Design the holder for a table-tennis ball, 40 to 40.6 mm across and 2.7 g, at the end of a robot's throwing arm. It stands on the arm's flat upper face, 10 mm wide, centred 204 mm from the pivot; the arm ends 7 mm beyond that centre. The ball lies loose in it while the robot drives and tilts by 30 degrees. Then the arm swings from level to upright at up to 500 degrees a second and stops, and the ball must fly out freely. From the arm's face there is room for 38 mm upward, and from the centre 37 mm away from the pivot. Its weight slows the throw. It's for indoor use, and one is needed.

At the tip of the arm weight matters most, so the cup is folded from 0.3 mm card, about 1 g. A laser cuts the T-shaped blank.

A square band with 10 mm corner radii surrounds the ball. It is 41.5 mm outside and 40.9 mm inside, which leaves the largest ball 0.3 mm. The band is 22 mm high, and a sling 20 mm wide hangs 9 mm below it and carries the ball. Leaving the rest of the floor open saves card.

The total height is 31 mm. The ball's middle lies about 20 mm up, so the rim stands just over 10 mm above it and holds the ball at 30 degrees of tilt. The walls are straight, so nothing catches it on the way out.

The sling's free end is glued over the band's seam with a lap of 8 mm. That lap ends 17 mm up, below the ball's widest part, so its extra thickness doesn't pinch the ball.

The part in OpenSCAD (millimetres):

```openscad
// Cup. One folded blank: a band with its seam at +y, and a sling that hangs from the band's other side.

$fn = 96;

CARD = 0.3;
CUP_W = 41.5;
CUP_R = 10;
CUP_H = 31;
BAND_H = 22;
SLING_W = 20;
SLING_R = 5;
SLING_LAP = 8;   // the sling's end is glued over the band's seam
BAND_GAP = 0.2;

module rounded_rectangle(w, h, r) {
    offset(r = r) square([w - 2 * r, h - 2 * r], center = true);
}

module band_inside() {
    rounded_rectangle(CUP_W - 2 * CARD, CUP_W - 2 * CARD, CUP_R - CARD);
}

// The band's outline around whatever opening is given as a child
module band_profile() {
    difference() {
        rounded_rectangle(CUP_W, CUP_W, CUP_R);
        children();
        translate([0, CUP_W / 2]) square([BAND_GAP, 4 * CARD], center = true);
    }
}

module band() {
    translate([0, 0, CUP_H - BAND_H]) {
        linear_extrude(BAND_H) band_profile() band_inside();

        // double thickness where the sling is glued on
        linear_extrude(SLING_LAP) band_profile() difference() {
            band_inside();
            translate([-SLING_W / 2, CUP_W / 2 - 2 * CARD]) square([SLING_W, 2 * CARD]);
        }
    }
}

module sling() {
    rotate([90, 0, 90]) linear_extrude(SLING_W, center = true) intersection() {
        translate([-CARD / 2, CUP_H]) difference() {
            rounded_rectangle(CUP_W - CARD, 2 * CUP_H, SLING_R);
            rounded_rectangle(CUP_W - 3 * CARD, 2 * (CUP_H - CARD), SLING_R - CARD);
        }
        square([2 * CUP_W, 2 * (CUP_H - BAND_H + SLING_LAP)], center = true);
    }
}

union() {
    band();
    sling();
}
```
